Lower half of the case for a toy robot's controller; 20,000 a year. Datum: middle of the seam with the lid, z toward the lid.

- Lid: 72 x 64 mm, 4 mm corner radius, its rim thinned to a 0.95 mm skirt, 1.8 mm deep. Four bosses with 1.7 mm pilot holes end at z = 0, at (±29, ±25).
- Board: 66 x 58 x 1.6 mm, top face at z = 0, with 2.4 mm holes at the same four places. Children press plugs onto it.
- Screws: 2.2 x 9.5 mm tapping, heads 4.2 mm across.
- A USB plug, 10.6 x 8.5 mm, enters the edge y = 32 at x = -12, centred at z = 2.
- The case plugs onto the back of a motor unit with two sockets, 4.8 mm across and 4.6 mm deep, at (±16, 16). Other models offer sockets at (±16, -16) too.
- It carries 50 g.

Board, lid and base can share four screws if the base clamps the board against the lid. Bosses rise to z = -1.6, under the board, and the screws come from outside. Their heads sit in 4.8 mm wells at z = -4, which leaves 9.5 - 2.4 - 1.6 = 5.5 mm of thread in the lid.

The base is ABS, 11 mm deep with 2 mm walls, and moulds with a straight pull. Two 3 mm posts stand under the middle of the board, where plugs would bend it. A lip 0.95 mm thick and 1.6 mm high fits inside the lid's skirt and locates it.

Four hollow studs on a 32 mm square face the motor unit. Two of them grip there, at 6 N or more each, against 0.5 N of weight. A notch 12 mm wide, down to z = -2.8, clears the lower half of the USB plug by 0.5 mm.

The part in FreeCAD (millimetres):

```python
"""Controller base."""

import math
import FreeCAD as App
import Part
from FreeCAD import Vector

CELL = 16  # grid pitch of studs and sockets
HOLE = 4.8  # the sockets that the studs enter
GRIP = 0.04  # interference across the two lands of a stud
STUD_LAND, STUD_EASE = 15, 0.08  # degrees that a land spans; depth of the easing between the lands
STUD_L = 4
STUD_BORE = 2.8
LEAD = 0.3  # lead-in chamfer of studs
CORNER = 0.5
DRAFT = 1
RIB_DRAFT = 0.6
SLOPE = math.tan(math.radians(DRAFT))
SEAT = 2.9  # length of a gripping face that runs along the mould's pull
WALL = 2
LIP = 0.95
LIP_H = 1.6
SCREW_CLEAR = 2.4
HEAD_CLEAR = 4.8
HEAD_BOSS = 7.4
CTRL_L, CTRL_W, CTRL_H, CTRL_R = 72, 64, 11, 4
BOARD_T = 1.6
CTRL_SCREWS, CTRL_SEAT = (58, 50), -4
CTRL_STUDS = 2 * CELL
USB_X = -12
USB_WINDOW = (12, -2.8, 6.8)
Z = Vector(0, 0, 1)


def pad(length, width, z=0, at=(0, 0), radius=0):
    """The outline of a rectangle at height z, with rounded corners if it has a radius."""
    x, y = length / 2, width / 2
    move = Vector(at[0], at[1], z)
    if not radius:
        corners = [(x, y), (-x, y), (-x, -y), (x, -y), (x, y)]
        return Part.makePolygon([Vector(u, v, 0) + move for u, v in corners])
    a, b = x - radius, y - radius
    return Part.Wire([
        Part.makeCircle(radius, Vector(a, b, 0) + move, Z, 0, 90),
        Part.makeLine(Vector(a, y, 0) + move, Vector(-a, y, 0) + move),
        Part.makeCircle(radius, Vector(-a, b, 0) + move, Z, 90, 180),
        Part.makeLine(Vector(-x, b, 0) + move, Vector(-x, -b, 0) + move),
        Part.makeCircle(radius, Vector(-a, -b, 0) + move, Z, 180, 270),
        Part.makeLine(Vector(-a, -y, 0) + move, Vector(a, -y, 0) + move),
        Part.makeCircle(radius, Vector(a, -b, 0) + move, Z, 270, 360),
        Part.makeLine(Vector(x, -b, 0) + move, Vector(x, b, 0) + move),
    ])


def drafted_pad(length, width, root, tip, at=(0, 0), radius=0, draft=DRAFT):
    """Extrudes the rectangle from height root to height tip, narrowing toward the tip."""
    by = abs(tip - root) * math.tan(math.radians(draft))
    end = pad(length - 2 * by, width - 2 * by, tip, at, radius - by if radius else 0)
    return Part.makeLoft([pad(length, width, root, at, radius), end], True, True)


def drafted_discs(diameter, places, root, tip, draft=DRAFT):
    """Extrudes discs from height root to height tip, narrowing toward the tip."""
    height = abs(tip - root)
    end = diameter / 2 - height * math.tan(math.radians(draft))
    pull = Vector(0, 0, 1 if tip > root else -1)
    return [Part.makeCone(diameter / 2, end, height, Vector(x, y, root), pull) for x, y in places]


def round_end(body, height, radius):
    """Rounds the edges of the body that lie at the given height."""
    return body.makeFillet(radius, [e for e in body.Edges if abs(e.CenterOfMass.z - height) < 0.01])


def turned(profile):
    """A round body about z from its (radius, height) profile."""
    points = [Vector(r, 0, z) for r, z in profile]
    return Part.Face(Part.makePolygon(points + points[:1])).revolve(Vector(0, 0, 0), Z, 360)


STUD_R = (HOLE + GRIP) / 2


def solid_stud(length, seat):
    """Parallel for the length of its seat and tapered beyond. Two flatter arcs ease it, so that only a land at each end of x keeps the full diameter."""
    waist, edge = STUD_R - STUD_EASE, STUD_R * math.sin(math.radians(STUD_LAND / 2))
    shift = (STUD_R ** 2 - waist ** 2) / (2 * (waist - edge))

    def skin(r, turn):
        body = turned([(0, -0.2), (r, -0.2), (r, seat), (r - 0.04, length - LEAD), (r - LEAD, length), (0, length)])
        body.rotate(Vector(0, 0, 0), Z, turn)  # keeps the seam off the lands
        return body

    stud = skin(STUD_R, 90)
    for side in (-1, 1):
        stud = stud.common(skin(waist + shift, side * 90).translated(Vector(0, side * shift, 0)))
    return stud.removeSplitter()


def hollow_stud(length):
    stud = solid_stud(length, length - STUD_L + SEAT)
    return stud.cut(Part.makeCone(STUD_BORE / 2 - length * SLOPE, STUD_BORE / 2, length))


STUD = hollow_stud(STUD_L)


def inset(length, width, radius, by):
    return pad(length - 2 * by, width - 2 * by, radius=max(radius - by, CORNER))


def cup(length, width, radius, height, wall=WALL, edge=1):
    """A case half, open toward -z; its inside corners are rounded with half the wall."""
    body = round_end(drafted_pad(length, width, 0, height, radius=radius), height, edge)
    room = drafted_pad(length - 2 * wall, width - 2 * wall, 0, height - wall, radius=max(radius - wall, 0))
    return body.cut(round_end(room, height - wall, wall / 2))


def lip(length, width, radius):
    down = Vector(0, 0, -LIP_H)
    outer = Part.Face(inset(length, width, radius, WALL - LIP)).extrude(down)
    return outer.cut(Part.Face(inset(length, width, radius, WALL)).extrude(down))


def screw_wells(part, places, floor, foot, seat, outside):
    """Bosses from the floor down to foot, sunk from outside to the seat of the screw's head."""
    part = part.fuse(drafted_discs(HEAD_BOSS, places, floor, foot, RIB_DRAFT)).removeSplitter()
    part = part.cut(drafted_discs(HEAD_CLEAR, places, outside, seat, RIB_DRAFT))
    return part.cut([Part.makeCylinder(SCREW_CLEAR / 2, seat - foot + 0.5, Vector(x, y, seat), Vector(0, 0, -1))
                     for x, y in places])


CTRL_POSTS = [(u * CTRL_SCREWS[0] / 2, v * CTRL_SCREWS[1] / 2) for u in (-1, 1) for v in (-1, 1)]


def usb_window(depth):
    return drafted_pad(USB_WINDOW[0], 2 * WALL + 1, -LIP_H, depth, (USB_X, CTRL_W / 2 - WALL / 2), draft=3)


floor = CTRL_H - WALL
# built floor up, then mirrored in the seam's plane; x and y stay
base = cup(CTRL_L, CTRL_W, CTRL_R, CTRL_H)
base = base.fuse(lip(CTRL_L, CTRL_W, CTRL_R)).removeSplitter()
base = base.cut(usb_window(-USB_WINDOW[1]))
base = screw_wells(base, CTRL_POSTS, floor, BOARD_T, -CTRL_SEAT, CTRL_H)
base = base.fuse(drafted_discs(3, [(-10, -4), (14, 2)], floor, BOARD_T))  # posts under the middle of the board
base = base.fuse([STUD.translated(Vector(u * CTRL_STUDS / 2, v * CTRL_STUDS / 2, CTRL_H))
                  for u in (-1, 1) for v in (-1, 1)]).removeSplitter()

result = base.mirror(Vector(0, 0, 0), Z)
Part.show(result)
```
